A sliding plate carries the lower chain wheel of a tray lift, and a spring presses it down. This piece stiffens the plate between wheel and spring.

Datum: the wheel's axis, and the plate's inner face, away from the wheel.
- The plate's spine is 80 mm wide and 9.53 mm thick, and runs up to 345 mm above the axis. It is mild steel.
- A stub of 30 mm diameter passes through the plate on the axis and stands 35 mm proud of the inner face.
- A steel lug lies across the top of the spine at 345 mm and reaches 35 mm behind the inner face.
- Chain and spring squeeze the spine with 3.2 kN, in a plane 40 mm from the inner face, on the wheel's side.
- The wheel may lean by no more than 0.2°.
- Room behind the inner face: 40 mm.
- 80 a year.

The squeeze runs beside the spine, so it bends it. The plate alone has 5,770 mm⁴: 3.2 kN x 35 mm over 330 mm would lean the wheel by about 1.8°, nine times too much.

A bar on edge behind the plate cures that. With a 10 x 35 mm section the pair reaches about 160,000 mm⁴. The lean falls to 0.08°, and the stress at the bar's free edge is about 25 MPa. A depth of 35 mm matches the stub and the lug and stays within the 40 mm of room.

The length is 330 mm, from the stub's flank, 15 mm above the axis, to the lug's underside. Both ends butt against steel, but the squeeze stretches the bar and would open bare joints there. Welded across both ends as well as along the plate, it also ties stub and lug together.

It is plain S235 flat bar, sawn square, with no holes. It welds readily to its neighbours while bare, and is zinc-coated with them afterwards against rust: zinc under the weld would give off harmful fumes and leave pores.

The part in CadQuery (millimetres):

```python
"""Take-up rib. The origin is the middle of its lower end, 15 mm above the wheel's axis and 17.5 mm behind the plate's inner face.
Z points up, and Y towards the plate."""

import cadquery as cq

SPINE_H = 345
SPINE_RIB = (10, 35)
TAIL_STUB = ((30, 45), (33, 8.4), (24.97, 44.2), (19, 1.8), (24.97, 4))

cut_length = SPINE_H - TAIL_STUB[0][0] / 2

result = cq.Workplane("XY").rect(*SPINE_RIB).extrude(cut_length)
```
